The moving end of an energy chain must travel with a gantry's bridge, but it runs out beside it.
- The bridge offers a flat strip, 14 mm wide, with two M3 threads 9 mm apart along the travel. Its outer edge is 6.5 mm outside them.
- The chain's centre line is 47.5 mm outside the threads. Its end bracket is 22.4 mm wide and 20 mm long, with two M3 screws also 9 mm apart and level with the threads.
- The bracket must stand 2 mm above the strip, to suit the chain's bend.
- A hole for a socket wrench starts 6.7 mm behind the rear thread and must stay open.
- Load: 10 N from chain and leads, in any direction.
- 500 a year.

The chain stands 2 mm above the strip, so a flat 2 mm plate sets that height by its own thickness. It is laser-cut from 5052-H32 and needs no bend.

The plate is 64.7 x 20 mm: as long as the chain's bracket along the travel, and reaching from the bracket's outer side to 6 mm past the threads. That keeps it on the 14 mm strip. Its rear edge lies 5.5 mm behind the rear screws, 1.2 mm short of the wrench hole.

It overhangs the strip by 41 mm to the chain's centre. At 10 N downward that is 0.41 N m, or 31 MPa in the plate, and a sag of about 0.25 mm. An upward pull bends it from the screws, 47.5 mm away: 0.48 N m, or 54 MPa across the two holes, and a rise of about 0.4 mm. Both are harmless here, as 5052-H32 yields at about 190 MPa. Four 3.4 mm holes take the M3 screws, two at each end, so neither joint can turn. The corners are rounded by 4 mm.

The model, in build123d:

```python
"""Chain arm. Reaches from the bridge's strip to the chain's moving end.

The origin is on the plate's top, where its rear edge meets the chain's centre line. X runs inward to the threads, Y to the rear, Z up.
"""

from build123d import *

CLEAR = {3: 3.4, 4: 4.5, 5: 5.5, 6: 6.6}
PANEL_T = 2
PANEL_R = 4
CHAIN_W = 22.4
CHAIN_PITCH = 20
CHAIN_X = -92
CHAIN_SCREWS = (-14.5, -5.5)
ARM_SCREW_X, ARM_EDGE = -44.5, 6

reach = ARM_SCREW_X - CHAIN_X
with BuildPart() as arm:
    with BuildSketch():
        with Locations((-CHAIN_W / 2, -CHAIN_PITCH)):
            RectangleRounded(CHAIN_W / 2 + reach + ARM_EDGE, CHAIN_PITCH, PANEL_R, align=Align.MIN)
        with Locations(*[(x, y) for x in (0, reach) for y in CHAIN_SCREWS]):
            Circle(CLEAR[3] / 2, mode=Mode.SUBTRACT)
    extrude(amount=-PANEL_T)

result = arm.part
```
